A column that carries a lamp hood and a screen is bolted onto a worktop of 1.5 mm sheet. Under the sheet, at each side, the bolts need something to hold.

Datum: midway between the two bolts, at the sheet's underside.

- Two M8 bolts, 130 mm apart from front to rear, come from above. They reach 10.5 mm below the sheet.
- The worktop's side wall is 44.5 mm outward, and its rear wall 98.5 mm behind.
- A flange of the side wall lies 37 mm below the sheet.
- Hood, screen and a hand leaning on the keyboard tip the column forward. Each rear bolt may pull up with 1,000 N.
- Nobody can hold a nut there once the cabinet is closed.
- 300 a year, the same part left and right.

The worktop's 1.5 mm holds barely one turn of an M8 thread. A plate of S235, 60 x 190 x 8 mm, is therefore welded under it and tapped. Its 8 mm give more than six turns, and the bolts pass right through, so the thread is used over its full length. No nut has to be held.

The outer edge touches the side wall, 44.5 mm from the bolts, and is welded there too. The 1,000 N then passes into an upright wall as well as into the thin top. On the inner side the plate goes 15.5 mm past the bolts.

The 190 mm length leaves 30 mm beyond each bolt and stays 3.5 mm clear of the rear wall. The plate is symmetrical from front to rear, so turned half round it fits the other side. It is laser cut, tapped, and coated with the worktop, its threads masked.

CAD program (CadQuery, mm):

```python
"""Worktop pad."""

import cadquery as cq

T = 1.5
HALF = 325
INNER = HALF - T
PAD = (60, 190, 8)
FOOT_BOLT_X = 279
FOOT_BOLTS = 130

size = PAD
hole = 8

wall = INNER - FOOT_BOLT_X
plate = (
    cq.Workplane("XY")
    .box(*size, centered=(False, True, False))
    .translate((wall - size[0], 0, -size[2]))
)
holes = (
    cq.Workplane("XY")
    .pushPoints([(0, -FOOT_BOLTS / 2), (0, FOOT_BOLTS / 2)])
    .circle(hole / 2)
    .extrude(-size[2])
)

result = plate.cut(holes)
```
